Behind the screen of a television mount, two arms end side by side on upright pivots. This part joins them to the frame that carries the screen, and lets the fitter level that frame.

Datum: the part's front face and its centre.
- Pivots 30 mm either side, 18 mm behind the face, on 8 mm bolts. Each arm with its bearings is 31.0 mm high; leave 0.6 mm of play, which the bolt's nut must be able to draw shut.
- Arm ends sweep a radius of 13.8 mm about the pivots.
- The frame lies on the front face. Its four M6 bolts have 6 mm square necks, at 55 mm across and 46.4 mm up and down, and turn 5 degrees each way about the centre.
- Folded, the part goes between wall flanges 137.8 mm apart.
- Load: 441 N, 78.5 mm in front of the face; one pivot may take it all.
- Indoors, black. 100,000 a year.

Forks and plate can be one pressing: four tabs are cut free in the plate and bent rearward, so nothing is welded. Steel tabs also flex enough for the nut to close the 0.6 mm.

The sheet is S355MC, 3.42 mm thick. This cold-forming grade takes the tabs' inside bend radius of 2.7 mm; plain S355 may crack there. The arm ends pass 4.2 mm behind the front face, so it cannot be much thicker. If one tab takes 441 N at the pivot, 14.6 mm from the plate, its 22 mm wide root sees 150 MPa. The overhang adds a pull of 1.2 kN, or 16 MPa.

The windows are wider than the tabs, to let the punch cut round them and to relieve the bends. Between and beside them 83 mm of plate width remains.

Four arc slots, 6.7 mm wide, guide the square necks and stop them at 5 degrees each way. The outline is 141 x 120 mm, which encloses the slots and passes between the wall flanges. A progressive die makes it; powder coat follows, and the 8.3 mm pivot holes allow for it.

The model, in CadQuery:

```python
"""Centre plate. Four tabs are cut free in its windows and bent rearward."""

from math import atan2, cos, degrees, dist, radians, sin, sqrt
import cadquery as cq

HEAVY = 3.42
BEND = 0.8  # inside radius, in thicknesses
ZONE = BEND + 1  # outside radius, in thicknesses
PIVOT_HOLE = 8.3
ARM_H = 28.575
HEAD_X = 30
HEAD_OFF = 18  # head pivots, from the front of the centre plate
BUSH_FLANGE = 1.2
FORK_PLAY = 0.6  # for four coats and for the bends; the lock nut draws the fork shut
SHELF_Z = 60
BOLT_X, BOLT_Z, SQUARE = 55, 46.4, 6.7
PLATE_W, PLATE_H, PLATE_R = 141, 2 * SHELF_Z, 5
HEAD_TAB_Z, HEAD_TAB_W, RELIEF = ARM_H / 2 + BUSH_FLANGE + FORK_PLAY / 2 + HEAVY, 22, 3.5
LEVEL = 5  # degrees each way, in arc slots of the centre plate


def mirrored(corners):
    """The corners of a right half, then those of the left half."""
    return corners + [(-u, v) for u, v in reversed(corners)]


def outline(corners):
    return cq.Sketch().polygon(corners + corners[:1])


HEAD_TAB = (
    outline(mirrored([(HEAD_TAB_W / 2, 0), (HEAD_TAB_W / 2, 5), (7.5, HEAD_OFF + 9.5)]))
    .vertices(">Y").fillet(6.5).reset()
    .push([(0, HEAD_OFF)]).circle(PIVOT_HOLE / 2, mode="s").reset()
)
WINDOW = (
    outline(mirrored([(HEAD_TAB_W / 2 + RELIEF, 0), (HEAD_TAB_W / 2 + RELIEF, 5.5),
                      (10.6, HEAD_OFF + 13.3)]))  # wider than its tab by the punch that cuts round it
    .vertices("<Y").fillet(3).reset()
    .vertices(">Y").fillet(10).reset()
)


def flange(sketch, t, origin):
    """A flange and its bend. It starts at the outside corner origin and runs rearward; its sheet lies below."""
    outer = ZONE * t
    outer_mid = outer * (1 - sqrt(0.5))
    inner_mid = outer - BEND * t * sqrt(0.5)
    section = (
        cq.Workplane("YZ", origin=origin)
        .moveTo(0, -outer)
        .threePointArc((outer_mid, -outer_mid), (outer, 0))
        .lineTo(100, 0)
        .lineTo(100, -t)
        .lineTo(outer, -t)
        .threePointArc((inner_mid, -inner_mid), (t, -outer))
        .close()
        .extrude(HEAD_TAB_W, both=True)
    )
    blank = cq.Workplane("XY", origin=origin).placeSketch(sketch).extrude(-outer)
    return blank.intersect(section)


def arc_slot(centre, through, start, end, width, screw):
    """A slot in which a screw at through swings from start to end degrees about centre."""
    radius = dist(centre, through)
    angle = degrees(atan2(through[1] - centre[1], through[0] - centre[0]))
    play = degrees((width - screw) / 2 / radius)
    first, last = angle + start + play, angle + end - play

    def at(r, a):
        return centre[0] + r * cos(radians(a)), centre[1] + r * sin(radians(a))

    inner, outer = radius - width / 2, radius + width / 2
    return (
        cq.Workplane("XZ")
        .moveTo(*at(outer, first))
        .threePointArc(at(outer, (first + last) / 2), at(outer, last))
        .tangentArcPoint(at(inner, last), relative=False)
        .threePointArc(at(inner, (first + last) / 2), at(inner, first))
        .tangentArcPoint(at(outer, first), relative=False)
        .close()
        .extrude(-HEAVY)
    )


def four(body):
    """The right upper body, with its mirror images in the other three quarters."""
    return body.mirror("YZ", union=True).mirror("XY", union=True)


level_slot = arc_slot((0, 0), (BOLT_X, BOLT_Z), -LEVEL, LEVEL, SQUARE, SQUARE + 3)
window = (
    cq.Workplane("XZ", origin=(HEAD_X, 0, HEAD_TAB_Z - ZONE * HEAVY))
    .placeSketch(WINDOW)
    .extrude(-HEAVY)
)
head_tab = flange(HEAD_TAB, HEAVY, (HEAD_X, 0, HEAD_TAB_Z))

plate = (
    cq.Workplane("XZ")
    .rect(PLATE_W, PLATE_H)
    .extrude(-HEAVY)
    .edges("|Y")
    .fillet(PLATE_R)
    .cut(four(level_slot))
    .cut(four(window))
    .union(four(head_tab))
)

result = plate
```
